This part is a servo's last wheel and its output shaft, 200,000 a year, giving 0.66 N m at stall with 33 N sideways at its end. Heights are from the underside of the lower of two 6 x 10 x 2.5 mm ball bearings, whose bore sits on a fixed post; the upper, held outside by the case, starts at 7.0, the case ends at 10.6 with a 6.5 mm hole, and the shaft ends at 14.5 in a 25-tooth spline, 5.9 over tips and 5.4 over roots, with a 3 x 8 mm thread-forming horn screw. A 16-tooth nylon pinion (module 0.4, 28 degrees, 0.59 mm thick on the pitch circle) drives it 2.625 times slower from 11.6 mm away, 0.7 to 4.5, and carries a 15.1 mm wheel that turns above this one from 4.5 to 6.7, a 3.0 mm sensor shaft with flats 2.0 apart rises inside to 5.3 and must follow without play, and case ribs from 4.6 up, 5.0 to 9.8 mm out, must stop it at 100 degrees each way.

Wheel, shaft and spline are one acetal moulding, so no joint has to carry the torque. The wheel has 42 teeth and a 3.6 mm face. Its teeth take 660/8.4 = 79 N, about 59 MPa on a 0.93 mm foot, just inside acetal's 65.

The lower bearing's outer ring presses into a 9.98 mm seat in the wheel's underside, and the upper one's bore onto a 6.02 mm journal against a shoulder. Both shoulders touch only the ring that turns with the gear. At the spline's foot, 33 N x 4.8 mm bends the hollow shaft to about 11 MPa, and the torque adds 22 in shear.

A slot above the lower bearing takes the sensor's flats. Four small ribs in it squeeze them by 0.04 mm a side, behind a funnel that guides the shaft in. The stop lug is 3.0 mm wide, reaches 7.7 mm out and stands on the wheel, which backs it along its length.

CAD program (FreeCAD, mm):

```python
"""Output gear, on the z axis; z = 0 lies 28.9 below the underside of the lower bearing."""

import math
import FreeCAD as App
import Part
from FreeCAD import Vector

edge_r = 0.3
mould_play = 0.1
lead_in = 0.2
deck_z = 26.9
output_wheel = (42, 0.4, 28, 0.6, 15.85, 17.5)  # count, module, pressure angle, thickness, root_d, tip_d
end_float, collar_h = 0.15, 0.2  # axial play of the gears; collars that they ride on
gear_1_z = deck_z + collar_h
gear_1_h = 2.5
gear_3_z = gear_1_z + gear_1_h
bearing_bore, bearing_d, bearing_t = 6.0, 10.0, 2.5
bearing_press = 0.02
lower_bearing_z = 28.9
upper_bearing_z = 35.9
abutment_d, relief_d, relief_t = 6.8, 8.4, 0.2
bearing_boss_d = 12.2
output_wheel_z, output_wheel_t = gear_3_z, 3.6
lug_w, lug_r, lug_h = 3.0, 7.7, 2.3
spline_teeth, spline_d, spline_root_d, spline_top_z, spline_nose_r = 25, 5.9, 5.4, 43.4, 0.9
horn_pilot_d, horn_pilot_depth = 2.4, 8.0
pot_shaft_d, pot_flats, pot_key_l = 3.0, 2.0, 2.8
key_rib_x, key_rib_r, key_crush = 0.7, 0.25, 0.04  # four ribs in the output gear's slot grip the flats


def level(z):
    return Vector(0, 0, z)


def polar(r, angle):
    return Vector(r * math.cos(angle), r * math.sin(angle), 0)


def gear_outline(teeth):
    """Involute teeth with round roots. A gap points along -x."""
    z, m, pressure_angle, thickness, root_d, tip_d = teeth
    alpha, half_pitch = math.radians(pressure_angle), math.pi / z
    pitch_r, root_r = m * z / 2, root_d / 2
    base_r, foot_r = pitch_r * math.cos(alpha), root_r + 0.2 * m
    flank = []
    for k in range(5):
        r = foot_r + (tip_d / 2 - foot_r) * (k / 4) ** 1.5
        roll = math.acos(base_r / r)
        flank.append((r, thickness / (2 * pitch_r) + math.tan(alpha) - alpha - math.tan(roll) + roll))
    foot = flank[0][1]
    edges = []
    for k in range(z):
        mid = 2 * k * half_pitch + math.pi + half_pitch
        sides = []
        for side in (-1, 1):
            curve = Part.BSplineCurve()
            curve.interpolate([polar(r, mid + side * half) for r, half in flank])
            sides.append(curve.toShape())
        tip = Part.Arc(*[polar(tip_d / 2, mid + side * flank[-1][1]) for side in (-1, 0, 1)])
        root = Part.Arc(polar(foot_r, mid + foot), polar(root_r, mid + half_pitch),
                        polar(foot_r, mid + 2 * half_pitch - foot))
        edges += [sides[0], tip.toShape(), sides[1], root.toShape()]
    return Part.Face(Part.Wire(edges))


def spline_outline():
    """The 25 serrations of the output shaft."""
    pitch = 2 * math.pi / spline_teeth
    tip_r, root_r = spline_d / 2, spline_root_d / 2
    tooth = ((root_r, -0.4), (tip_r, -0.12), (tip_r, 0.12), (root_r, 0.4))
    points = [polar(r, (k + part) * pitch) for k in range(spline_teeth) for r, part in tooth]
    return Part.Face(Part.makePolygon(points + points[:1]))


face_z, recess_z = output_wheel_z + output_wheel_t, lower_bearing_z + bearing_t
spline_z = upper_bearing_z + bearing_t + relief_t

# Spline with a rounded nose
spline_h = spline_top_z - spline_z
nose = Part.makeCylinder(spline_d / 2 + 0.02, spline_h, level(spline_z))
nose = nose.makeFillet(spline_nose_r, [e for e in nose.Edges if e.CenterOfMass.z > spline_top_z - 1e-3])
spline = nose.common(spline_outline().translated(level(spline_z)).extrude(level(spline_h)))

# Journal and shoulder for the upper bearing
journal = Part.makeCylinder((bearing_bore + bearing_press) / 2, spline_z - face_z, level(face_z))
shoulder = Part.makeCone(abutment_d / 2 + 0.05, abutment_d / 2, upper_bearing_z - face_z, level(face_z))
# Stop lug
lug = Part.makeBox(lug_r, lug_w, lug_h, Vector(0, -lug_w / 2, face_z))
wheel = gear_outline(output_wheel).translated(level(output_wheel_z)).extrude(level(output_wheel_t))
boss = Part.makeCylinder(bearing_boss_d / 2, output_wheel_z - lower_bearing_z, level(lower_bearing_z))
gear = wheel.multiFuse([boss, journal, shoulder, lug, spline]).removeSplitter()

# Seat of the lower bearing, relieved over the inner ring
seat_r = (bearing_d - bearing_press) / 2
gear = gear.cut(Part.makeCylinder(seat_r, bearing_t, level(lower_bearing_z)))
gear = gear.cut(Part.makeCone(seat_r + lead_in, seat_r, lead_in, level(lower_bearing_z)))
gear = gear.cut(Part.makeCylinder(relief_d / 2, bearing_t + relief_t, level(lower_bearing_z)))

# Slot that turns the potentiometer: four crush ribs grip its flats without play, behind a funnel
slot_h = pot_key_l + 2 * end_float
slot_w = pot_flats + 2 * mould_play
slot = Part.makeCylinder(pot_shaft_d / 2 + mould_play, slot_h, level(recess_z))
slot = slot.common(Part.makeBox(2 * pot_shaft_d, slot_w, slot_h, Vector(-pot_shaft_d, -slot_w / 2, recess_z)))
rib_y = pot_flats / 2 + key_rib_r - key_crush
for x in (-key_rib_x, key_rib_x):
    for y in (-rib_y, rib_y):
        slot = slot.cut(Part.makeCylinder(key_rib_r, slot_h, Vector(x, y, recess_z)))
gear = gear.cut(slot)
gear = gear.cut(Part.makeCone(pot_shaft_d / 2 + lead_in, pot_flats / 2, 2 * edge_r, level(recess_z + relief_t)))

# Pilot hole for the horn screw
gear = gear.cut(Part.makeCone(horn_pilot_d / 2 - 0.08, horn_pilot_d / 2, horn_pilot_depth,
                              level(spline_top_z - horn_pilot_depth)))
gear = gear.cut(Part.makeCone(horn_pilot_d / 2 - 0.1, horn_pilot_d / 2 + edge_r, 2 * lead_in,
                              level(spline_top_z - 2 * lead_in)))

result = gear.removeSplitter()
Part.show(result)
```
